The output wheel of a car's gearbox dips into the oil sump and would churn it at up to 1,520 rpm; this part must keep most of the sump's oil away from the wheel's foot. Heights count from two bosses tapped M5, on a 78 mm radius at 228° and 278° round the wheel's axis, where 270° is straight down. The wheel's tips run at 108.1 mm radius, from 6 to 50 mm high, and its lower face has a recess 18 mm deep out to about 87 mm radius, in which bolt heads come down to 13 mm. The case wall stands at 125 mm radius, a strainer begins at 302°, and screw heads hang down to 52 mm. The oil reaches about 100 °C. Build 150,000 a year.

A trough round the wheel's foot separates the oil that the wheel drags from the oil in the sump. It carries only oil drag, so thin glass-filled PA6 is enough; it stands hot oil and comes out of the mould finished, but for the two sleeves that its screws need.

- **Arc:** 212° to 294° covers the bottom and stops before the strainer.
- **Wall:** its inside leans from 113 to 114.5 mm radius, 5 to 6 mm clear of the teeth. The lean is also the mould's draft. At 50 mm high it covers the full tooth width and passes under the screw heads.
- **Floor:** 2.5 mm thick, it runs in to 66 mm radius to reach both bosses, and lies 3.5 mm under the wheel.
- **Screws:** two 8 mm holes at 78 mm radius, each with a pressed-in steel sleeve, 8.1 mm outside over its knurl, 5.5 mm inside and 2.5 mm long. The heads stand higher than the gap under the wheel, but stay clear inside its recess. In plain 5.5 mm holes they would clamp bare PA6, which creeps at 100 °C, so the screws could work loose and drop among the gears. The sleeves carry the clamp to the bosses, and the heads' 11.8 mm flanges reach past them to hold the floor down.

The part in build123d (millimetres):

```python
"""Baffle."""

import math
from functools import cache
from build123d import *

def polar(radius, angle, about=(0, 0)):
    return about[0] + radius * math.cos(math.radians(angle)), about[1] + radius * math.sin(math.radians(angle))


AXIS = (0, 0)
LIMITER_D = 8  # holes for pressed-in steel sleeves, which carry the screws' clamp
BAFFLE_SCREWS = [polar(78, 228), polar(78, 278)]
BAFFLE_ENDS = (212, 294)
BAFFLE_HEIGHT = 50
BAFFLE_WALL = 2.5
BAFFLE_SECTION = [(66, 0), (115.5, 0, 4), (116.5, BAFFLE_HEIGHT), (114.5, BAFFLE_HEIGHT), (113, BAFFLE_WALL, 1.5), (66, BAFFLE_WALL)]


def outline(corners):
    """A face through corners (x, y), or (x, y, radius) where they are rounded."""
    points, runs, edges = [Vector(c[0], c[1]) for c in corners], [], []
    for k, (corner, point) in enumerate(zip(corners, points)):
        radius = corner[2] if len(corner) > 2 else 0
        if not radius:
            runs.append([point])
            continue
        back, on = (points[k - 1] - point).normalized(), (points[(k + 1) % len(points)] - point).normalized()
        half = math.acos(back.dot(on)) / 2
        reach, rise = radius / math.tan(half), radius / math.sin(half) - radius
        runs.append([point + back * reach, point + (back + on).normalized() * rise, point + on * reach])
    for run, following in zip(runs, runs[1:] + runs[:1]):
        if len(run) == 3:
            edges.append(Edge.make_three_point_arc(*run))
        edges.append(Edge.make_line(run[-1], following[0]))
    return Face(Wire(edges))


def disc(radius, at=AXIS):
    return Face(Wire.make_circle(radius, Plane(origin=(*at, 0))))


def sector(inner, outer, first, last):
    arcs = [[polar(r, a) for a in (first, (first + last) / 2, last)] for r in (outer, inner)]
    return Face(Wire([Edge.make_three_point_arc(*arcs[0]), Edge.make_line(arcs[0][2], arcs[1][2]),
                      Edge.make_three_point_arc(*arcs[1][::-1]), Edge.make_line(arcs[1][0], arcs[0][0])]))


def prism(face, foot, tip, draft=0, edge=0, true_at=None):
    """A face drawn from level foot to level tip. It narrows toward the tip by draft, where its edge may be rounded,
    and has the face's size at the tip, or at level true_at."""
    way = Vector(0, 0, math.copysign(1, tip - foot))
    solid = Solid.extrude(face.translate((0, 0, foot)), (0, 0, tip - foot))
    if draft:
        sides = solid.faces().filter_by(Plane.XY, reverse=True)
        solid = solid.draft(sides, Plane((0, 0, tip if true_at is None else true_at), z_dir=way), draft)
    if edge:
        solid = solid.fillet(edge, solid.faces().filter_by(Plane.XY).sort_by(Axis((0, 0, 0), way))[-1].edges())
    return solid


def listed(*items):
    return [one for item in items for one in (item if isinstance(item, list) else [item])]


def pocket(faces, mouth, floor, draft=0, edge=0, on=Plane.XY):
    """Pockets that have the faces' size at their mouth."""
    return [prism(face, mouth, floor, draft, edge, true_at=mouth).move(on.location) for face in listed(faces)]


def holes(places, diameter, mouth, floor, on=Plane.XY):
    return pocket([disc(diameter / 2, place) for place in places], mouth, floor, on=on)


def turned(profile, at=AXIS):
    """Corners (radius, z) or (radius, z, fillet), revolved about an axis along z."""
    section = Plane(origin=(*at, 0), x_dir=(1, 0, 0), z_dir=(0, -1, 0)) * outline(profile)
    return Solid.revolve(section, 360, Axis((*at, 0), (0, 0, 1)))


def join(*features):
    add(listed(*features))


def cut(*features):
    add(listed(*features), mode=Mode.SUBTRACT)


@cache
def make_baffle():
    """A trough round the foot of the output wheel, which keeps it from churning the sump."""
    with BuildPart() as baffle:
        join(turned(BAFFLE_SECTION))
        add(pocket(sector(60, 125, *BAFFLE_ENDS), 0, BAFFLE_HEIGHT, 3), mode=Mode.INTERSECT)
        cut(holes(BAFFLE_SCREWS, LIMITER_D, 0, BAFFLE_WALL))
    return baffle.part


result = make_baffle()
```
